The encoder at the tail of a servo motor needs a sealed lid that also carries its cable receptacle. 8,000 a year, IP65, washed down.

Take the joint with the encoder's base as zero, plus rearward. Places across are from the axis, seen from behind: plus to the right, then plus up. The base is an octagon 86.4 mm across with a 74.96 mm spigot, 3.4 mm long, an O-ring of 1.5 mm cord round it and a 2.5 mm dowel standing out 2 mm at −37.5, 26. Four M4 screws at ±29.2, ±35.2 go on through the base into the motor. Inside, a 64 mm circuit board ends at 19.9, and its socket, 24.5 mm above the axis, at 25.4.

The receptacle stands upright, its axis at 13. It has a 38.1 mm square flange, four M3 screws on a 29.4 mm square, a 28.6 mm barrel that reaches 11 mm down with its contacts, and an O-ring of 32 × 1.5. Six wires need room for slack, and their plug, 14 × 7 mm, must go in once the lid is on. Room: 50 mm rearward; 7 mm forward, where the motor's rear bracket stands 49 mm above the axis; receptacle seat at most 80 mm above the axis.

A cup with an upright well has two directions of draw. I die-cast it in A380 with one slide for the well, and mill only the joint and the receptacle's seat.

The cup is 80.4 mm outside and 32.5 mm long with a 3 mm end, which clears the socket by about 4 mm. A 75 mm register, 3.8 mm deep, centres it on the spigot, and the O-ring's recess is 1.15 mm deep, which squeezes the cord by 23%.

The receptacle's flange reaches 6 mm forward of the joint, so the pedestal does too, 0.5 mm clear of the octagon below and 1 mm short of the motor's bracket. Its seat is 60.3 mm above the axis. That leaves depth under the contacts for the folded wires, and the 31.6 mm well passes the plug down to the board. The M3 threads are blind and lie outside the O-ring. At the cover screws the flange is cut down to lugs 2.5 mm thick, with bays for the heads.

The part in build123d (millimetres):

```python
"""Encoder cover: z = 0 is the joint with the base, z points rearward and y up.

A station (a name that ends in _AT, or SIGNAL's "at") is a distance behind the motor's front mounting face.
"""

import math
from functools import cache
from build123d import *

FLANGE = 100
FRONT_L = 17.5
FRAME_L = 78
CORD, CORD_SEAT, CORD_ROOM = 1.5, 1.15, 2.1  # O-ring, squeezed 23% between faces
DOWEL_LOOSE = 2.6
DOWEL_OUT = 2
ENCODER_DOWEL = (-37.5, 26)
LEAD_IN, REGISTER_EDGE = 0.5, 0.3
REAR_L = 12
NOTCH_W = 9
OCTAGON, OCTAGON_CORNER, OCTAGON_R = 86.4, 28.2, 3
BASE_L, COVER_L, COVER_FLANGE, COVER_LUG, CUP_D = 7, 32.5, 7, 2.5, 80.4
PEDESTAL_W, PEDESTAL_H, PEDESTAL_NOSE = 39.8, 59.5, 6
COVER_SCREW = (29.2, 35.2)
REGISTER_D = 75
RECESS_L = 3.8
COVER_WALL = 3
PEDESTAL_THREAD = 8.2
PAD_H = 0.8  # the raised seat under the receptacle
SIGNAL = dict(at=127.5, seat=PEDESTAL_H + PAD_H, top=81, flange=38.1, inset=0.4, flange_t=2.3, pitch=29.4, thread=31.75, bore=27.5, body=28.6, well=31.6, ring=32, pin=1.6, pin_down=5.7)
FLANGE_R = 4
STOCK = 0.5
OUTER_DRAFT = 1.5
INNER_DRAFT = 3
REAR_AT = FRONT_L + FRAME_L
BASE_AT = REAR_AT + REAR_L
COVER_AT = BASE_AT + BASE_L
PITCH = {3: 0.5, 4: 0.7, 5: 0.8}
CLEARANCE = {3: 3.4, 4: 4.5, 5: 5.5}
FLIP = Rot(0, 180, 0)


def four(x, y):
    return [(x, y), (-x, y), (-x, -y), (x, -y)]


def lean(depth, angle=INNER_DRAFT):
    return depth * math.tan(math.radians(angle))


COVER_HOLES = four(*COVER_SCREW)
SIGNAL_HOLES = four(SIGNAL["pitch"] / 2, SIGNAL["pitch"] / 2)


def profile(points, plane=Plane.XZ):
    """A closed outline; a point's third number rounds that corner."""
    with BuildSketch(plane) as sketch:
        Polygon(*[p[:2] for p in points], align=None)
        for x, y, *radius in points:
            if radius:
                fillet(sketch.vertices().sort_by_distance((x, y, 0))[0], radius[0])
    return sketch.sketch


def bore(d, depth):
    """A plain hole, down from z = 0."""
    return Solid.make_cylinder(d / 2, depth, Plane((0, 0, -depth)))


def tap_drill_depth(d, depth):
    return depth + 2 * PITCH[d]


def tapped(d, depth):
    """A blind metric thread with its drilled run-out, down from z = 0."""
    return bore(d, depth) + bore(d - PITCH[d], tap_drill_depth(d, depth))


def dowel_hole(depth):
    """The countersunk hole that a dowel slides into, down from z = 0."""
    return bore(DOWEL_LOOSE, depth) + Solid.make_cone(DOWEL_LOOSE / 2, DOWEL_LOOSE / 2 + LEAD_IN, LEAD_IN, Plane((0, 0, -LEAD_IN)))


def octagon(plane, corner=OCTAGON_CORNER):
    half = OCTAGON / 2
    right = [(corner, -half), (half, -corner), (half, corner), (corner, half)]
    return profile([(s * x, s * y, OCTAGON_R) for s in (1, -1) for x, y in right], plane)


def screw_notches(places, floor, height):
    """Drafted bays for screw heads, open toward the corners."""
    with BuildPart() as bays:
        with BuildSketch(Plane.XY.offset(floor + height)):
            for x, y in places:
                with Locations(Location((x, y), math.degrees(math.atan2(math.copysign(1, y), math.copysign(1, x))))):
                    with Locations((NOTCH_W / 2, 0)):
                        SlotCenterToCenter(NOTCH_W, NOTCH_W)
        extrude(amount=-height, taper=OUTER_DRAFT)
    return bays.part


def register_points(d, depth):
    """A spigot's bore with the O-ring's recess at its mouth, as (radius, depth) from the face inward."""
    r = d / 2
    return [(r + CORD_ROOM, 0), (r + CORD_ROOM, CORD_SEAT), (r + REGISTER_EDGE, CORD_SEAT), (r, CORD_SEAT + REGISTER_EDGE), (r, depth)]


def register(d, depth, face, way):
    return profile([(r, face + way * z) for r, z in [(0, 0), *register_points(d, depth), (0, depth)]])


def pad(shell, plane):
    """The raised seat that a receptacle's flange is screwed down on, metal to metal."""
    with BuildSketch(plane) as sketch:
        RectangleRounded(shell["flange"] - shell["inset"], shell["flange"] - shell["inset"], FLANGE_R)
    return sketch.sketch


def ring_recess(shell):
    """The diameter of the recess for the O-ring under a receptacle."""
    return shell["ring"] + 2 * CORD + 0.2


def on_top(x, station, origin, height=FLANGE / 2):
    """The place of a hole that goes down from above, in a piece whose z = 0 lies at the station origin."""
    return Location(Plane((-x, height, station - origin), x_dir=(1, 0, 0), z_dir=(0, 1, 0)))


NOSE_FLOOR = OCTAGON / 2 + STOCK  # the pedestal reaches forward over the encoder base


@cache
def cover_room():
    inner, end = REGISTER_D / 2 - 0.3, COVER_L - COVER_WALL
    with BuildPart() as room:
        revolve(profile([(0, -STOCK), (inner, -STOCK), (inner - lean(end, 2), end, 2), (0, end)]), axis=Axis.Z)
    return room.part


@cache
def pedestal_room():
    """The well under the receptacle; its front stops above the register."""
    with BuildPart() as room:
        with Locations(on_top(0, SIGNAL["at"], COVER_AT, SIGNAL["seat"] + STOCK)):
            add(Solid.make_cone(SIGNAL["well"] / 2 - lean(30, OUTER_DRAFT), SIGNAL["well"] / 2, 30, Plane((0, 0, -30))))
        ledge = NOSE_FLOOR + COVER_WALL
        extrude(profile([(25, -PEDESTAL_NOSE), (ledge, -PEDESTAL_NOSE), (ledge, RECESS_L + 1.5, 1), (25, RECESS_L + 2.5)], Plane.YZ), amount=PEDESTAL_W, both=True, mode=Mode.SUBTRACT)
    return room.part


@cache
def encoder_cover_casting():
    half, top = PEDESTAL_W / 2, PEDESTAL_H
    side = [(half - lean(PEDESTAL_NOSE, 2), -PEDESTAL_NOSE, 1.2), (half, -STOCK), (half - lean(COVER_L, 1), COVER_L - 0.3, 1.5)]
    with BuildPart() as pedestal:
        extrude(profile([*side, *[(-x, *rest) for x, *rest in side[::-1]]], Plane.XZ.offset(-top)), amount=top - CUP_D / 2 + 10, dir=(0, -1, 0))
        extrude(profile([(0, -STOCK), (NOSE_FLOOR, -STOCK), (NOSE_FLOOR + lean(PEDESTAL_NOSE, 2), -PEDESTAL_NOSE), (0, -PEDESTAL_NOSE)], Plane.YZ), amount=PEDESTAL_W, both=True, mode=Mode.SUBTRACT)
    with BuildPart() as casting:
        extrude(octagon(Plane.XY.offset(-STOCK)), amount=COVER_FLANGE + STOCK, taper=OUTER_DRAFT)
        add(screw_notches(COVER_HOLES, COVER_LUG, COVER_FLANGE), mode=Mode.SUBTRACT)
        revolve(profile([(0, -STOCK), (CUP_D / 2, -STOCK), (CUP_D / 2 - lean(COVER_L, 1.2), COVER_L, 1), (0, COVER_L)]), axis=Axis.Z)
        add(pedestal.part)
        extrude(pad(SIGNAL, Plane(on_top(0, SIGNAL["at"], COVER_AT, PEDESTAL_H))), amount=PAD_H + STOCK, taper=INNER_DRAFT)
        add([cover_room(), pedestal_room()], mode=Mode.SUBTRACT)
    return casting.part


with BuildPart() as cover:
    add(encoder_cover_casting())
    with Locations((0, NOSE_FLOOR - 0.1, 0)):
        Box(FLANGE, FLANGE, 2 * STOCK, align=(Align.CENTER, Align.MAX, Align.MAX), mode=Mode.SUBTRACT)
    with Locations((0, SIGNAL["seat"], 0)):
        Box(FLANGE, 4 * STOCK, FLANGE, align=(Align.CENTER, Align.MIN, Align.CENTER), mode=Mode.SUBTRACT)
    revolve(register(REGISTER_D, RECESS_L, 0, 1), axis=Axis.Z, mode=Mode.SUBTRACT)
    with Locations(*[(x, y, COVER_LUG) for x, y in COVER_HOLES]):
        add(bore(CLEARANCE[4], COVER_LUG), mode=Mode.SUBTRACT)
    with Locations(Pos(*ENCODER_DOWEL) * FLIP):
        add(dowel_hole(DOWEL_OUT + 1), mode=Mode.SUBTRACT)
    with Locations(on_top(0, SIGNAL["at"], COVER_AT, SIGNAL["seat"])):
        add(bore(ring_recess(SIGNAL), CORD_SEAT), mode=Mode.SUBTRACT)
        with Locations(*SIGNAL_HOLES):
            add(tapped(3, PEDESTAL_THREAD), mode=Mode.SUBTRACT)

result = cover.part
```
